We need a lid with side walls over the satellite's battery, to guard it from tools and loose wires during assembly.

Datum: the plane on which the lid's underside rests, at the pack's middle. Six supports, 8 mm in diameter, take M4 screws there at x ±69, y 0 and ±72. The battery's base plate, 172 x 232 mm, lies 63 mm below. An insulating sheet of 164 x 222 mm is glued under the top, and wires reach out to x 83. Outside, there is room for 174 x 236 mm.

A nine-way D socket sits behind the right wall, its axis at y −36 and 28 mm below the datum, long side along y and the D's wide edge downward, jack posts 25 mm apart. The plug's shell enters the wall.

The lid bears itself, the insulating sheet and the socket with its plug, about 80 g besides its own weight, at 15 g. Air must escape as the launcher climbs. One a year.

Folded sheet suits a single shallow box: a laser cuts the blank with all its openings, and four bends finish it. 5052-H32 takes an inside radius of 2 mm at a thickness of 2 mm.

The outside is 172 x 232 mm, in line with the base, so the inner walls stand at x ±84, clear of the wires. The walls end 0.5 mm above the base plate. The top therefore always rests on its six supports, and the screws clamp it there.

Each wall stops 4 mm short of the corners. The bends then don't meet, and nothing has to be welded. Left open, the slits would be 2.8 mm wide, and a loose wire of 2 mm could pass them and touch a bare cell. Before the lid is fitted, each slit is therefore closed over its full height with polyimide tape 20 mm wide, folded over onto the top by 10 mm, since the slit is open from above too. The air leaves through the 0.5 mm gap under the walls, which the tape leaves free.

The socket's opening is a D-shaped hole 11.4 mm across, large enough for the plug's shell, with a slot through it for the two jack posts. The screw holes are 4.5 mm.

CAD program (CadQuery, mm):

```python
"""Battery cover. A folded tray, open downward, with its top face at z = 0; the brief's datum, under the top, is at z = -2."""

import cadquery as cq

CLEAR = {2.5: 2.9, 3: 3.4, 4: 4.5, 6: 6.6}
LI_PITCH = 36
BATTERY_W = 172
BATTERY_L = 232
COVER_T = 2
COVER_R = 2
PILLARS = [(x, y * LI_PITCH) for x in (-69, 69) for y in (-2, 0, 2)]
PACK_H = 63  # from the base plate up to the underside of the cover's top
COVER_H = PACK_H + COVER_T - 0.5
BATTERY_SOCKET = (-LI_PITCH, 30)  # along the cover's right wall, and under its top
D9 = (31, 25, 17)
D_OPENING = (4.8, 11.4, 3.4)


def d_cutout(size):
    """A wall's opening for a D connector and its jack posts."""
    return (
        cq.Sketch()
        .trapezoid(size[2] + D_OPENING[0], D_OPENING[1], 80)
        .vertices()
        .fillet(D_OPENING[2])
        .reset()
        .slot(size[1], 3.1)
        .clean()
    )


D9_CUTOUT = d_cutout(D9)
COVER_BEND = COVER_R + COVER_T
COVER_SOCKET = cq.Plane(origin=(BATTERY_W / 2, BATTERY_SOCKET[0], -BATTERY_SOCKET[1]), xDir=(0, 1, 0), normal=(1, 0, 0))


def fold(plane, across, along):
    """The top with two opposite walls, bent down from it."""
    flat = across / 2 - COVER_BEND
    return (
        cq.Workplane(plane)
        .moveTo(-across / 2, -COVER_H)
        .vLineTo(-COVER_BEND)
        .tangentArcPoint((COVER_BEND, COVER_BEND))
        .hLineTo(flat)
        .tangentArcPoint((COVER_BEND, -COVER_BEND))
        .vLineTo(-COVER_H)
        .hLine(-COVER_T)
        .vLineTo(-COVER_BEND)
        .tangentArcPoint((-COVER_R, COVER_R))
        .hLineTo(-flat)
        .tangentArcPoint((-COVER_R, -COVER_R))
        .vLineTo(-COVER_H)
        .close()
        .extrude(along / 2 - COVER_BEND, both=True)
    )


# the slits left at the corners are closed with polyimide tape, which isn't drawn
cover = fold("XZ", BATTERY_W, BATTERY_L).union(fold("YZ", BATTERY_L, BATTERY_W))
cover = cover.cut(cq.Workplane("XY").pushPoints(PILLARS).circle(CLEAR[4] / 2).extrude(-COVER_T))
cover = cover.cut(cq.Workplane(COVER_SOCKET).placeSketch(D9_CUTOUT).extrude(-COVER_T))

result = cover
```
